- Joins a rear landing leg to the flat underside of a drone's frame, so that the gear can be taken off.
- Datum: the leg's axis at the flange; x along the craft, y outboard.
- Leg: aluminium tube, 30 mm across with a 2 mm wall, leaning outward 11.5° as it goes down.
- Frame: M5 threads at (±30, 0) and (±26, -20). Its outer edge runs along y = 10.
- Landing load: 650 N upward at the foot, which lies 129 mm further out. This gives 84 N m at the flange.
- The leg and its opposite number are joined before they meet the frame, so expect some scatter between them.
- One shape should serve left and right.
- Wet with farm chemicals. 400 a year.

84 N m tries to peel the flange off its inboard side. It tips about the frame's outer edge, 10 mm from the leg's axis; the plate's last 11 mm hang free beyond it. About that edge the foot's load has 650 x 0.119 = 77 N m. The inner screws, 30 mm from the edge, would hold it with 77 / 0.030 = 2.6 kN between them; with only the row at the leg it would be 7.7 kN. So the plate reaches inboard to all four threads, 76 x 52 mm with 8 mm corners.

It is 8 mm 6061-T6, laser cut and welded round the leg, the same alloy family as the tube. A leaning tube needs an oval hole: 30 / cos 11.5° + 8 x tan 11.5° = 32.2 mm one way and 30.4 mm the other.

The screw holes are 6.2 mm, which gives M5 screws room for the scatter of a welded frame. The outline is symmetric fore and aft, so the plate turned over fits the other side.

The model, in CadQuery:

```python
"""Leg flange."""

import math
import cadquery as cq

BEAM_W = 20
BLOCK_PITCH = 52
SKID_D = 30
SPLAY = 11.5
LEG_FLANGE_T, LEG_FLANGE_PITCH = 8, 60
LEG_FLANGE = [(38, 21), (-38, 21), (-38, -31), (38, -31)]
SIDES = (-1, 1)


def cos(a):
    return math.cos(math.radians(a))


def tan(a):
    return math.tan(math.radians(a))


# The screws of a leg: in the side beam, and further in, in the deck block.
leg_screws = [(side * LEG_FLANGE_PITCH / 2, 0) for side in SIDES] + [(side * BLOCK_PITCH / 2, -BEAM_W) for side in SIDES]

flange = (
    cq.Workplane("XY")
    .polyline(LEG_FLANGE)
    .close()
    .extrude(LEG_FLANGE_T)
    .edges("|Z")
    .fillet(8)
    .faces(">Z")
    .workplane(origin=(0, 0, 0))
    .slot2D(SKID_D / cos(SPLAY) + LEG_FLANGE_T * tan(SPLAY), SKID_D + 0.4, 90)
    .cutThruAll()
    .faces(">Z")
    .workplane(origin=(0, 0, 0))
    .pushPoints(leg_screws)
    .hole(2 * 3.1)
)

result = flange
```
